- Purpose: keep eight bonded magnets on a motor rotor if an adhesive joint lets go.
- The magnets form a 32.9 mm cylinder, 17 mm long. A yoke rim of the same diameter closes its front end; this part goes on from the rear.
- The stator bore round it is 34.8 mm. At least 0.3 mm of radial running gap must remain.
- Speed is 1500 rpm. Each magnet weighs 4.1 g, with its centre about 15 mm from the axis.
- It lies in the motor's air gap and must not short-circuit the field between poles.
- Vacuum, -40 to 80 °C. Yearly need: 20.

Only 0.95 mm lies between magnets and stator, and every tenth used here weakens the motor. The load is tiny: each magnet pulls 0.0041 × 0.015 × 157² = 1.5 N, which gives a hoop stress of about 0.2 MPa in a 0.5 mm wall. Handling and machining set the thickness, not strength.

Stainless 304 is practically non-magnetic, so it does not bridge the poles. The sleeve is 34 mm outside and 33 mm inside. That leaves 0.05 mm a side for adhesive and a 0.4 mm running gap. Outside and bore are turned in one chucking; a second grip could squeeze so thin a ring and leave the wall uneven.

It is 17 mm long, the full length of the magnets. A 0.2 mm chamfer inside the leading end helps it start over their edges.

CAD program (OpenSCAD, mm):

```openscad
// Rotor sleeve.

$fn = 96;

MAGNET_L = 17;
SLEEVE_D = 34;
SLEEVE_WALL = 0.5;
SLEEVE_LEAD_IN = 0.2;

module sleeve() {
    outside = SLEEVE_D / 2;
    inside = outside - SLEEVE_WALL;
    rotate_extrude()
        polygon([
            [inside + SLEEVE_LEAD_IN, 0],
            [outside, 0],
            [outside, MAGNET_L],
            [inside, MAGNET_L],
            [inside, SLEEVE_LEAD_IN]
        ]);
}

sleeve();
```
